- Where it sits: in the forked aluminium grip that holds a helicopter's main blade. One goes in each of the two ears, where the blade's bolt passes.
- Datum: the blade's mid-plane.
- Blade root: 16 mm thick, so its faces lie at 8 mm.
- Ear: outer face at 18 mm, with a 14.00 mm hole. A 24.5 mm bore along the grip hollows the ear from inside, so at the bolt metal starts only at 12.25 mm.
- Bolt: plain shank of 7.98 mm; head and nut 13 mm across, tightened against the outside.
- Room outside the ear: 24 mm diameter.
- Pull: 4.7 kN a blade, shared by two ears.
- Blades come off for every trip, in wet chemicals and dust.
- Yearly need: 400.

At the bolt each ear is hollow for 4.25 mm next to the blade. A bare bolt would bend across that gap, and tightening it would pull the ears inward. The bush therefore reaches right through, 10 mm from the ear's outer face to the blade's root, so the bolt clamps a solid stack.

It is 14.02 mm outside for a press fit, with a bore reamed to 8 mm. Half the blade's pull, 2,350 N, bears on the ear over 14 × 5.75 mm, which is 29 MPa. An 8 mm bolt straight in the ear would give 51.

A flange of 17 × 1 mm stops the bush at the outer face and carries the bolt's head or nut. I turn it from 303 stainless: it cuts cleanly, does not rust, and takes the wear of a bolt that goes in and out every day.

The model, in build123d:

```python
"""Root bush."""

from functools import cache
from build123d import *

LEAD_IN = 0.5
GRIP_FLAT = 18
ROOT_T = 16
ROOT_BUSH_D = 14
BUSH_FLANGE = 1
BLADE_HOLE = 8


def outline(points, r=0):
    """A polygon whose corners are rounded by r, or by their own third number."""
    with BuildSketch() as sketch:
        corners = [p[:2] for p in points]
        clockwise = sum(a[0] * b[1] - a[1] * b[0] for a, b in zip(corners, corners[1:] + corners[:1])) < 0
        Polygon(*(corners[::-1] if clockwise else corners), align=None)
        for p in points:
            if radius := p[2] if len(p) > 2 else r:
                fillet(sketch.vertices().sort_by_distance((p[0], p[1], 0))[0], radius)
    return sketch.sketch


def stepped(steps, end, lead=LEAD_IN, bore=False):
    """The (d, z) profile of steps (d, from z) up to end, each standing edge chamfered; outside, or as a bore."""
    out, points = (1 if bore else -1), []
    for k, (d, z) in enumerate(steps):
        top = steps[k + 1][1] if k + 1 < len(steps) else end
        proud = [not 0 <= j < len(steps) or out * (steps[j][0] - d) > 2 * lead + 0.3 for j in (k - 1, k + 1)]
        points += [(d + 2 * out * lead, z), (d, z + lead)] if proud[0] and d and lead else [(d, z)]
        points += [(d, top - lead), (d + 2 * out * lead, top)] if proud[1] and d and lead else [(d, top)]
    return points


def turned(outside, inside=None, place=Location(), mode=Mode.ADD):
    """Revolves (d, z) profiles about the z axis of place."""
    inside = inside or [(0, outside[0][1]), (0, outside[-1][1])]
    points = list(dict.fromkeys((d / 2, z) for d, z in outside + inside[::-1]))
    revolve(place * (Plane.XZ * outline(points)), Axis.Z.located(place), mode=mode)


@cache
def ear_bush(d, bolt, length):
    """Pressed into a grip's ear, it reaches across the bore to the blade's root, so that the bolt clamps a solid stack and is not bent.
    z = 0 is the ear's outer face, 18 mm from the blade's mid-plane; z points away from the blade."""
    with BuildPart() as part:
        turned(stepped([(d + 0.02, -length), (d + 3, 0)], BUSH_FLANGE, 0.2), [(bolt, -length), (bolt, BUSH_FLANGE)])
    return part.part


result = ear_bush(ROOT_BUSH_D, BLADE_HOLE, GRIP_FLAT - ROOT_T / 2)
```
